- Joins the forearm of a small robot to its upper arm at a fixed angle. One design serves the left and the right arm.
- Upper arm: a flat strip 27 mm wide. Datum is the centre of its end hole, on its front face. Two 3.7 mm holes lie 8 mm above and below the datum.
- Forearm: a strip 27 mm wide and 2 mm thick with a round end of 13.5 mm radius. It stands on edge, at right angles to the upper strip's face, and slopes 45° forward and down. Its outer face is 14 mm outboard of the datum.
- The forearm's end has an 8 mm hole with 3.7 mm holes every 45° on a 16 mm circle. Two opposite ones, in line with the forearm, are used.
- The end hole's centre may lie up to 25 mm in front of the datum.
- Load: up to 0.3 N m at the elbow.
- Indoors, dry. Two a year.

The forearm needs a wall at right angles to the upper strip, on the outboard side of either arm. A short U with two equal walls gives both hands from one piece, laser-cut and folded from 2 mm 5052 aluminium.

It is 32 mm wide outside, so the inner face of each wall is 14 mm from the middle, where the forearm lies.

The wall's hole stands 18 mm from the outside of the web. The forearm's round end then comes to 18 - 13.5 = 4.5 mm, just clear of the bend, which ends at 4 mm. At 16 mm it would foul the bend.

Eight small holes round the big one let the forearm be bolted at 45°. Its two screws are 16 mm apart, so 0.3 N m puts 0.3 / 0.016 = 19 N on each, which is little for this sheet. The free corners are rounded to 2 mm.

The part in build123d (millimetres):

```python
"""Elbow channel. The origin is the datum on the upper strip's front face; z points forward and x up."""

from math import atan2, cos, degrees, radians, sin
from build123d import *

PITCH = 16
BIG_HOLE, SMALL_HOLE, WIDE_HOLE = 8, 3.7, 4.2  # this part has no wide holes
RING = PITCH / 2  # radius on which the small holes stand round a big one
SHEET = 2
CHANNEL = 32
HALF = CHANNEL / 2
CORNER = 2
ELBOW_PIVOT = 18  # clears the forearm's round end of the bend


def polar(radius, angle, centre=(0, 0)):
    return centre[0] + radius * cos(radians(angle)), centre[1] + radius * sin(radians(angle))


def ring(centre=(0, 0), count=8, start=0):
    """The small holes round one big hole."""
    return [polar(RING, start + 360 * k / count, centre) for k in range(count)]


def row(count):
    """A row along x: big holes at the pitch, four small ones round every second, eight round every fourth."""
    big = [((k - (count - 1) / 2) * PITCH, 0) for k in range(count)]
    return big, [p for k in range(0, count, 2) for p in ring(big[k], 4 if k % 4 else 8)]


def holes(big, small, wide=()):
    with BuildSketch() as sketch:
        for places, diameter in ((big, BIG_HOLE), (small, SMALL_HOLE), (wide, WIDE_HOLE)):
            if places:
                with Locations(*places):
                    Circle(diameter / 2)
    return sketch.sketch


def folded(corners, thickness):
    """Section of a bent sheet, from the corners of its middle line."""
    with BuildSketch() as section:
        with BuildLine():
            FilletPolyline(*corners, radius=1.5 * thickness)
            offset(amount=thickness / 2, side=Side.BOTH, kind=Kind.INTERSECTION)
        make_face()
        for end, inner in ((corners[0], corners[1]), (corners[-1], corners[-2])):
            with Locations(Location(end, degrees(atan2(end[1] - inner[1], end[0] - inner[0])))):
                Rectangle(thickness, 1.1 * thickness, align=(Align.MIN, Align.CENTER), mode=Mode.SUBTRACT)
    return section.sketch


def u_section(width, depth, thickness):
    side = (width - thickness) / 2
    return folded([(-side, depth), (-side, thickness / 2), (side, thickness / 2), (side, depth)], thickness)


count = 1
web = None
flanges = None
pivot = ELBOW_PIVOT
thickness = SHEET

length, depth = (count + 1) * PITCH, pivot + HALF
with BuildPart() as part:
    extrude(Plane.YZ * u_section(CHANNEL, depth, thickness), amount=length / 2, both=True)
    fillet(part.edges().filter_by(Axis.Y).group_by(Axis.Z)[-1], CORNER)
    extrude(holes(*(web or row(count))), amount=thickness, mode=Mode.SUBTRACT)
    extrude(Plane.XZ * Pos(0, pivot) * holes(*(flanges or row(count))), amount=HALF, both=True, mode=Mode.SUBTRACT)

result = part.part
```
